- One of twelve tooth coils in a servo motor; four in series make a phase.
- Each turn on the coil adds 0.0374 Nm/A to the motor, which needs 0.82 to 0.95 Nm/A.
- Current: 21.6 A continuous, 70 A peak.
- Datum: motor axis, tooth along x, rear end of the stack at z = 0.
- Insulated tooth: 14.5 mm wide, 54 mm long; a round saddle of 7.25 mm radius starts 2.5 mm beyond each end.
- Winding length: x = 54.95 to 71.75, between the insulators' cheek and posts.
- The next coil's half of the slot begins 15° from the tooth; 0.25 mm of film lies on that line.
- Connection board: z = −19 to −21, with 2.3 mm holes at (73.9, 3.8) and (70.7, 14.6) for the two ends.
- Potted in epoxy, about 120 °C.
- 240,000 a year.

The torque constant allows 22 to 25 turns. I choose 23, which gives 0.86 Nm/A.

The wire is 2 mm copper with grade 2 enamel, 2.08 mm over all. At 21.6 A it carries 6.9 A/mm². Laid at 2.1 mm pitch, eight wires fill the 16.8 mm between cheek and posts.

The slot narrows towards the bore, so the four layers are stepped: the inner two run almost the whole length, and the outer two keep to the yoke end. The tightest wire is still about 1.5 mm from the slot's middle, which leaves room for the film.

The coil is wound directly on its insulated tooth and never leaves it, so the wire lies tight and nothing has to be inserted. It steps along the tooth and changes layer at the rear end. Both ends leave at the rear, and the first crosses the saddle to reach its hole. They stand 0.7 mm through the board for soldering. This enamel doesn't come off in solder, so I have the last 3 mm of each end stripped: the 2.7 mm in and beyond the board, and 0.3 mm before it.

The winding tension pulls a leg down into any empty place below it, so each leg rests on the tooth or on another leg. Each new layer starts one place back from where the last one ended. That leaves the third layer's place at the yoke empty until the last turn, which settles there, at y = 12.5. Run straight on, its end would miss its hole by 2.1 mm. It is therefore bent 2.1 mm outwards in the first 5 mm behind the stack, in two arcs of 3.5 mm radius, and then runs straight into the board.

The part in FreeCAD (millimetres):

```python
"""Coil."""

import FreeCAD as App
import Part
from FreeCAD import Vector
from math import cos, radians, sin

SHEET_T = 0.5
SHEETS = 108
STACK_L = SHEETS * SHEET_T
TOOTH_W = 14
FILM_T = 0.25
CUFF = 2.5
SADDLE_R = TOOTH_W / 2 + FILM_T
WIRE_D, ENAMEL, WIRE_PITCH, WIRE_X, WIRE_TAIL = 2, 0.04, 2.1, 56, 21.7  # IEC 60317-13, grade 2
BARE_L = 3  # stripped at both ends, since this enamel doesn't come off in solder
ENAMEL_END = WIRE_TAIL - BARE_L
END_BEND = 5  # length of the S-bend that takes the last leg out to its hole
START_ANGLE, START_BEND, START_RUN = 75, 3.2, 1
LAYER_Y = SADDLE_R + WIRE_D / 2 + ENAMEL
TURNS = [  # place along the tooth, layer; none lies over an empty place
    *[(i, 0) for i in range(7, -1, -1)],
    *[(i, 1) for i in range(1, 8)],
    *[(i, 2) for i in range(6, 2, -1)],
    *[(i, 3) for i in range(4, 7)], (7, 2)]
START_REACH = LAYER_Y + START_RUN + START_BEND
COIL_START = (WIRE_X + TURNS[0][0] * WIRE_PITCH + START_REACH * cos(radians(START_ANGLE)), START_REACH * sin(radians(START_ANGLE)) - LAYER_Y)
COIL_END = (WIRE_X + TURNS[-1][0] * WIRE_PITCH, LAYER_Y + 3 * WIRE_PITCH)  # the board's hole, one pitch outside the last leg


def polar(r, angle):
    return r * cos(radians(angle)), r * sin(radians(angle))


def coil_legs():
    """Where the wire runs along the slots, up and down in turn. It steps along the tooth and changes layer at the rear end."""
    return [Vector(WIRE_X + place * WIRE_PITCH, side * (LAYER_Y + layer * WIRE_PITCH), 0) for place, layer in TURNS for side in (-1, 1)]


def line(a, b):
    return Part.LineSegment(a, b).toShape()


def tangent_arc(a, b, tangent):
    """Arc from a to b that leaves a along the unit vector tangent."""
    chord = b - a
    half = chord.Length / 2
    chord.normalize()
    to_mid = (tangent + chord).normalize()
    return Part.Arc(a, a + to_mid * (half / to_mid.dot(chord)), b).toShape()


legs, up, inward = coil_legs(), Vector(0, 0, 1), -Vector(*polar(1, START_ANGLE), 0)
start, crest, rear, front = Vector(*COIL_START, 0), -up * (CUFF + LAYER_Y), -up * CUFF, up * (STACK_L + CUFF)
wire = [
    line(start - up * ENAMEL_END, start + crest - up * START_BEND),
    tangent_arc(start + crest - up * START_BEND, start + crest + inward * START_BEND, up),
    line(start + crest + inward * START_BEND, legs[0] + crest - inward * LAYER_Y),
    tangent_arc(legs[0] + crest - inward * LAYER_Y, legs[0] + rear, inward)]
begin = legs[0] + rear
for i, (leg, after) in enumerate(zip(legs, legs[1:])):
    end, way = (rear, -up) if i % 2 else (front, up)
    across, climb = after - leg, abs(after.y) - abs(leg.y)
    r1, r2 = (across.Length - climb) / 2, (across.Length + climb) / 2
    across.normalize()
    height = max(r1, r2)  # where the layer changes, the inner leg runs on by a pitch, so the wire clears the crossing below
    turn, top, into = leg + end + way * (height - r1), leg + end + way * height + across * r1, after + end + way * (height - r2)
    wire.append(line(begin, turn))
    if climb:
        wire += [tangent_arc(turn, top, way), tangent_arc(top, into, across)]
    else:
        wire.append(Part.Arc(turn, top, into).toShape())
    begin = into
last, bent = legs[-1], Vector(*COIL_END, 0) - up * END_BEND
middle, slope = (last + bent) * 0.5, (bent - last).normalize()
wire += [
    line(begin, last),
    tangent_arc(last, middle, -up),
    tangent_arc(middle, bent, slope * (2 * slope.dot(-up)) + up),
    line(bent, Vector(*COIL_END, 0) - up * ENAMEL_END)]

profile = Part.Wire(Part.Circle(start - up * ENAMEL_END, up, WIRE_D / 2 + ENAMEL).toShape())
coil = Part.Wire(wire).makePipeShell([profile], True, False)
coil = coil.fuse([Part.makeCylinder(WIRE_D / 2, BARE_L, Vector(x, y, -WIRE_TAIL)) for x, y in (COIL_START, COIL_END)])  # the stripped ends

result = coil
Part.show(result)
```
